Four 18650 cells lie in a row, and live metal strips are welded across their ends. The case wall outside them has vents. This part keeps anything poked through a vent off the strips.

Measured from the middle of the row, at the height of the cell axes:

1. Cells are 18.4 mm in diameter, at 20.6 mm pitch.
2. The strips cover 6 mm above and below the axes. Tails, 3 or 12 mm wide, run on down through the floor, which is 10.1 mm below the axes.
3. The main vents face the three gaps between cells. Air must still pass above and below the strips there.
4. From the strips' outer face to the case's stops there is 0.35 mm.
5. It must stay in place without tools or loose fasteners, and insulate 15 V in warm air.
6. Two go in each pack: 100,000 a year.

Fish paper suits this: a tough insulating card that resists a poking tip and comes with adhesive on one face. At 0.25 mm it leaves 0.1 mm to the stops.

One sheet, 80.2 mm long, covers the whole row, so there are no joints over live metal. Its foot ends 0.2 mm above the floor and covers the tails. The upper corners follow the outer cells' round ends.

At each gap I notch the sheet from above and below, 5.6 mm wide, down to a waist of 14.2 mm. The waist still overlaps the strips by 1.1 mm each way. At that height the cells' ends are about 8.9 mm apart, so the notches open on air and not on a pole.

A steel-rule die cuts the outline. It has no slits or thin fingers, and inside corners are R0.8.

CAD program (CadQuery, mm):

```python
"""End insulator. Self-adhesive sheet over the cells' ends and the welded strips"""

import cadquery as cq

SEAM_Z = 18.5
CELL_D = 18.4
CELL_PITCH = 20.6
LOWER_VENT_Z = (8.4, 13)
TUB_Z = LOWER_VENT_Z[0]
PAPER_T = 0.25
PAPER_FOOT, PAPER_WAIST, PAPER_NOTCH = SEAM_Z - TUB_Z - 0.2, 7.1, 5.6

# from the middle of the cell row
end, top = 1.5 * CELL_PITCH + CELL_D / 2, CELL_D / 2

# it is notched above and below the links, where the air passes
notch_depth = 10
notches = (
    cq.Workplane("XY", origin=(0, 0, -PAPER_T))
    .pushPoints([(i * CELL_PITCH, side * (PAPER_WAIST + notch_depth / 2)) for side in (-1, 1) for i in (-1, 0, 1)])
    .rect(PAPER_NOTCH, notch_depth)
    .extrude(2 * PAPER_T)
)

sheet = (
    cq.Workplane("XY")
    .box(2 * end, top + PAPER_FOOT, PAPER_T)
    .translate((0, (top - PAPER_FOOT) / 2, 0))
    .cut(notches)
)
sheet = sheet.edges("|Z and (not (<X or >X))").fillet(0.8)
sheet = sheet.edges("|Z and (<X or >X)").edges("<Y").fillet(1)
sheet = sheet.edges("|Z and (<X or >X)").edges(">Y").fillet(top)

result = sheet
```
